Design the bracket that ties the top of a moulded base panel to a robot's deck. Heights are from the floor and radii from the robot's vertical axis. The deck's top lies at 270 mm and has M4 threads at a radius of 150 mm, 22.5 degrees to each side of the panel's middle. A belt frame stands over the same threads on 13 mm round legs, whose undersides are at 274 mm, and one screw goes through both. In the panel's middle, its inner face lies at a radius of about 188 mm at the deck and 183 mm at a height of 286; it curves less than a circle round the axis, and 26.5 degrees to each side it lies at about 192 and 185 mm. Two 2.5 mm pins stand on it at a height of 278 mm, 50 mm to each side of the middle, and point inwards. The place is dry and hidden; the robot takes four, so 80 are needed a year.

The bracket has to follow a double-curved panel on one side and lie flat on the deck on the other. Sintered PA12 gives both without a tool, and it bonds to the panel with epoxy.

A strip 16 mm high and 3 mm thick follows the panel's inner face and gives the glue its area. Two arms, 16 mm wide and 4 mm thick, run inwards to 4.5 mm holes over the deck's threads. Their thickness fills the space between deck and belt legs, so the screw's pull goes straight through and doesn't bend the arm.

The pins stand 100 mm apart, and moulded and printed pieces shrink differently. One hole is therefore round, 2.8 mm, and the other is a slot of 2.8 × 3.8 mm along the line between them. The round hole places the bracket, and the slot takes up the error.

The model, in CadQuery:

```python
"""Panel tab."""

import math
import cadquery as cq

CLEAR = {2: 2.2, 2.5: 2.8, 3: 3.4, 4: 4.5, 5: 5.5, 6: 6.6, 8: 9}
FAR = 400  # longer than any cut
BASE_WALL = 3
BASE_ANGLES = (0, 12, 22, 30, 37, 45)  # from the middle of a valley to the tip of a lobe
BASE_ROWS = [  # height, then the radius at each of those angles
    (26, 213, 226, 259, 296, 309, 308), (60, 225, 237, 269, 302, 311, 308), (100, 231, 242, 271, 302, 311, 308), (146, 228, 238, 261, 287, 302, 305),
    (186, 219, 226, 240, 257, 269, 273), (230, 205, 208, 215, 222, 227, 229), (270, 191, 192, 194, 197, 199, 199), (304, 180, 180, 180, 180, 180, 180)]
PANEL_TAB_R = 150
PANEL_ANGLE = 22.5
PANEL_TAB_T = 4
PANEL_STRIP = 16
PANEL_PIN, PIN_PLAY_PRINTED = 2.5, 0.3  # moulded pins inside a panel place its brackets while the glue sets
PIN_SLOT = 1  # of two pins far apart, one stands in a round hole, the other in a slot that is so much longer along the line between them
TAB_PINS = [(176, s * 50, 278) for s in (-1, 1)]
PLATE_T = 5
DECK_Z = 265
DECK_TOP = DECK_Z + PLATE_T


def at_angle(radius, angle):
    a = math.radians(angle)
    return radius * math.cos(a), radius * math.sin(a)


def hole_and_slot(first, second, pin, deep):
    """The seats of two locating pins in a printed piece."""
    d = pin + PIN_PLAY_PRINTED
    slot = cq.Workplane("YZ", origin=second).slot2D(d + PIN_SLOT, d).extrude(deep)
    return cq.Workplane("YZ", origin=first).circle(d / 2).extrude(deep).union(slot)


def even(rows, count):
    """Rows at even steps, on curves that pass through the given ones and never overshoot them."""
    steps = [math.hypot(b[0] - a[0], max(abs(v - u) for u, v in zip(a[1:], b[1:]))) for a, b in zip(rows, rows[1:])]
    rates = [[(v - u) / h for u, v in zip(a, b)] for a, b, h in zip(rows, rows[1:], steps)]
    slopes = [rates[0], *([2 * p * q / (p + q) if p * q > 0 else 0 for p, q in zip(a, b)] for a, b in zip(rates, rates[1:])), rates[-1]]
    out = []
    for i in range(count):
        s, k = i * sum(steps) / (count - 1), 0
        while k < len(steps) - 1 and s > steps[k]:
            s, k = s - steps[k], k + 1
        t, h = s / steps[k], steps[k]
        out.append([(1 + 2 * t) * (1 - t) ** 2 * a + t * (1 - t) ** 2 * h * p + t * t * (3 - 2 * t) * b + t * t * (t - 1) * h * q for a, b, p, q in zip(rows[k], rows[k + 1], slopes[k], slopes[k + 1])])
    return out


def slope_at(rows, k, column):
    a, b = rows[max(k - 1, 0)], rows[min(k + 1, len(rows) - 1)]
    return (b[column] - a[column]) / (b[0] - a[0])


def ring_through(points):
    edge = cq.Edge.makeSpline([cq.Vector(*p) for p in points], periodic=True, parameters=list(range(len(points) + 1)))
    return cq.Wire.assembleEdges([edge])


def lobed(z, radii):
    quarter = [*zip(BASE_ANGLES, radii), *((90 - a, r) for a, r in zip(BASE_ANGLES[-2:0:-1], radii[-2:0:-1]))]
    return ring_through([(*at_angle(r, 180 + 90 * k + a), z) for k in range(4) for a, r in quarter])


def lobed_inside(radii, wall, rises):
    angles, both = (-BASE_ANGLES[1], *BASE_ANGLES, 90 - BASE_ANGLES[-2]), (radii[1], *radii, radii[-2])
    return [r - wall * math.hypot(1, rises[i], (both[i + 2] - both[i]) / (r * math.radians(angles[i + 2] - angles[i]))) for i, r in enumerate(radii)]


def base_body(wall):
    rows = even(BASE_ROWS, 16)
    past = [-1, *[0] * 14, 1]
    rings = [lobed(r[0] + past[k], lobed_inside(r[1:], wall, [slope_at(rows, k, i) for i in range(1, 7)])) for k, r in enumerate(rows)]
    return cq.Workplane(obj=cq.Solid.makeLoft(rings))


radius = PANEL_TAB_R
z = DECK_TOP
high = PANEL_TAB_T
wide = 16
hole = CLEAR[4]
deep = PANEL_TAB_T
pins = TAB_PINS

level = cq.Workplane("XY", origin=(0, 0, z))

tabs = level.polarArray(radius + 50, -PANEL_ANGLE, 2 * PANEL_ANGLE, 2).slot2D(100 + wide, wide).extrude(high)
room = base_body(2 * BASE_WALL).cut(tabs)

holes = level.polarArray(radius, -PANEL_ANGLE, 2 * PANEL_ANGLE, 2).circle(hole / 2).extrude(deep)
seats = hole_and_slot(*((px - 2, py, pz) for px, py, pz in pins), PANEL_PIN, 30)

bracket = (
    level
    .polyline([(0, 0), at_angle(FAR, -PANEL_ANGLE - 4), at_angle(FAR, PANEL_ANGLE + 4)])
    .close()
    .extrude(PANEL_STRIP)
    .intersect(base_body(BASE_WALL))
    .cut(room)
    .cut(holes)
    .cut(seats)
)

result = bracket
```
